When a transformer's core and coils, about 7 t, are lowered into their tank, nobody can see the core's feet, so four pegs on the tank's 15 mm steel floor must catch them and then hold them against sideways jolts of 0.5 g in transport. Each peg enters a sole 20 mm thick that comes to rest on the floor; measured up from the floor, the hole in the sole narrows at 45 degrees from 50 to 32 mm over the first 9 mm, then runs straight to the top. The pegs stand in hot oil, the floor must stay oil-tight, and 480 are needed a year.

The peg has to find the hole first and carry load afterwards, so it has a cone above a cylinder. The tip is 14 mm across, so it still enters the 50 mm mouth when the core hangs 18 mm off its place. The cone widens to 30 mm over 17 mm of height and draws the core across as it sinks.

The 30 mm cylinder is 28 mm high, so it fills the whole 20 mm sole, with 1 mm of play all round. In a jolt the core pushes with 0.5 × 7000 × 9.81 = 34 kN, about 14.5 mm above the floor. If one peg took it all, it would see 34,000 × 14.5 / 2651 = 186 MPa, still below the yield of S235.

The peg is turned from bar and parted off. Its flat foot is welded to the floor, which needs no hole, and the sole's wide mouth clears the weld.

The part in FreeCAD (millimetres):

```python
"""Locator."""

import FreeCAD as App
import Part
from FreeCAD import Vector

profile = [(0, 0), (15, 0), (15, 28), (7, 45), (0, 45)]

points = [Vector(x, 0, z) for x, z in profile]
face = Part.Face(Part.makePolygon(points + points[:1]))

result = face.revolve(Vector(0, 0, 0), Vector(0, 0, 1), 360)
Part.show(result)
```
